- A transformer's lower yoke is a stack of upright steel sheets in packets of falling width. Only the widest packet reaches the insulating pad on the foot. This part holds up the narrower ones beside it.
- Distances from the yoke's mid-plane, with each packet's underside above the pad:
  - 47–59 mm: 5 mm
  - 59–67 mm: 10 mm
  - 67–76 mm: 17.5 mm
  - 76–83 mm: 25 mm
  - 83–87 mm: 32.5 mm
  - 87–90 mm: 40 mm
- The earthed frame's inner face stands at 100 mm. The core must not touch it electrically, nor may the sheets' edges be bridged.
- The foot below is 80 mm wide.
- Load: about 0.6 kN, a quarter of the narrower packets' share of a 600 kg core.
- Four per transformer, 1,200 a year.

Without support, the narrower packets would hang by friction alone. The block touches both sheet edges and earthed frame, so it has to insulate. I mill it from GPO-3, a glass-polyester laminate, and glue it to the pad.

- **Treads:** five steps, 5, 10, 17.5, 25 and 32.5 mm high, meet the undersides of five packets. The outermost packet is only 3 mm thick and is left to the squeeze of the clamps.
- **Risers:** each stands 0.5 mm outside the packet face beside it. A stack slightly thicker than nominal then still settles on the treads.
- **Back:** it is flat and meets the frame at 100 mm, so the block can't creep outward from under the yoke.
- **Length:** 60 mm along the yoke fits on the 80 mm foot. The treads touch over about 37.5 × 60 = 2,250 mm², so 600 N gives 0.3 MPa.

CAD program (CadQuery, mm):

```python
"""Yoke cradle. Carries the lower yoke's narrower packets on the foot, which would else hang by friction."""

import cadquery as cq

STEPS = ((140, 47), (130, 59), (120, 67), (105, 76), (90, 83), (75, 87), (60, 90))
CORE_W, CORE_HALF = STEPS[0][0], STEPS[-1][1]
TIE_T = 8
TIE_STRIP_T = 2
PACKING_T = TIE_T + TIE_STRIP_T
CRADLE_L = 60
STAIR_PLAY = 0.5
CLAMP_IN = CORE_HALF + PACKING_T
CRADLE = [(half + STAIR_PLAY, (CORE_W - width) / 2) for (_, half), (width, _) in zip(STEPS, STEPS[1:-1])], CLAMP_IN, CRADLE_L


def stair(steps, back, length):
    points = [(back, 0)]
    tread = 0
    for y, height in steps:
        points += [(y, tread), (y, height)]
        tread = height
    points.append((back, tread))
    return cq.Workplane("YZ").polyline(points).close().extrude(length / 2, both=True)


result = stair(*CRADLE)
```
